On a light robot car for classrooms, each driven wheel needs a tyre that grips table tops and hard floors and that a pupil can change by hand. The rim is 50.6 mm across and 8 mm wide, with a ridge round its middle 0.5 mm high, 2.4 mm wide at the foot and 1.2 mm at the crest; the axle runs 30 mm above the floor. Each tyre carries about 0.75 N, while the motor can push with up to 6.5 N at the tread, so it will slip at times and must not creep off the rim. The yearly need is 10,000.

Grip and stretch both point to natural rubber. The tyre is compression moulded and stripped off its core, which the shallow groove inside allows.

The axle height fixes the tread at 60 mm on the rim. The bore is 49 mm, so the tyre stretches by 1.6 / 49 = 3% on the rim: enough to hold it, yet easy to pull on by hand. The stretch widens the tread too: moulded at 60 mm, it would measure about 61.4 mm on the rim and carry the axle 0.7 mm too high. The slack tyre's tread is therefore 58.6 mm. Its 4.8 mm of rubber thins to 4.7 mm as it stretches, and 50.6 + 2 x 4.7 = 60 mm. A groove in the bore matches the ridge and keeps the tyre from walking sideways when it slips. Chamfers of 0.8 mm at both ends of the bore help it over the rim, and since both sides are alike it can't be fitted the wrong way round.

The tread has 144 cross grooves, 0.5 mm wide and 0.3 mm deep. They stop 1.2 mm short of each side, which leaves a closed band at the edges. At 0.3 mm deep, the rubber gives way as the mould opens. The tread's edges are rounded to 0.8 mm.

The part in build123d (millimetres):

```python
"""Tyre."""

from build123d import *

WHEEL_D = 60
WHEEL_W = 8
RIM_OUT = 50.6
RIDGE_W, RIDGE_H = 1.2, 0.5
GROOVES, GROOVE_W, GROOVE_DEPTH, GROOVE_L, TYRE_EDGE = 144, 0.5, 0.3, 5.6, 0.8
TYRE_GRIP, TREAD_STRETCH = 1.6, 1.4  # what bore and tread gain in diameter on the rim, 3% at the bore; both are drawn slack

middle, bore, tread = WHEEL_W / 2, (RIM_OUT - TYRE_GRIP) / 2, (WHEEL_D - TREAD_STRETCH) / 2
with BuildPart() as tyre:
    with BuildSketch(Plane.XZ) as section:
        Polygon((bore, 0), (tread, 0), (tread, WHEEL_W), (bore, WHEEL_W), (bore, middle + RIDGE_W),
                (bore + RIDGE_H, middle + RIDGE_W / 2), (bore + RIDGE_H, middle - RIDGE_W / 2), (bore, middle - RIDGE_W), align=None)
        fillet(section.vertices().group_by(Axis.X)[-1], TYRE_EDGE)
        chamfer(section.vertices().filter_by(lambda v: v.X < bore + 0.01 and abs(v.Y - middle) > middle - 0.01), TYRE_GRIP / 2)  # lead-in
    revolve(axis=Axis.Z)
    with Locations((0, 0, middle)), PolarLocations(tread, GROOVES):
        Box(2 * GROOVE_DEPTH, GROOVE_W, GROOVE_L, mode=Mode.SUBTRACT)

result = tyre.part
```
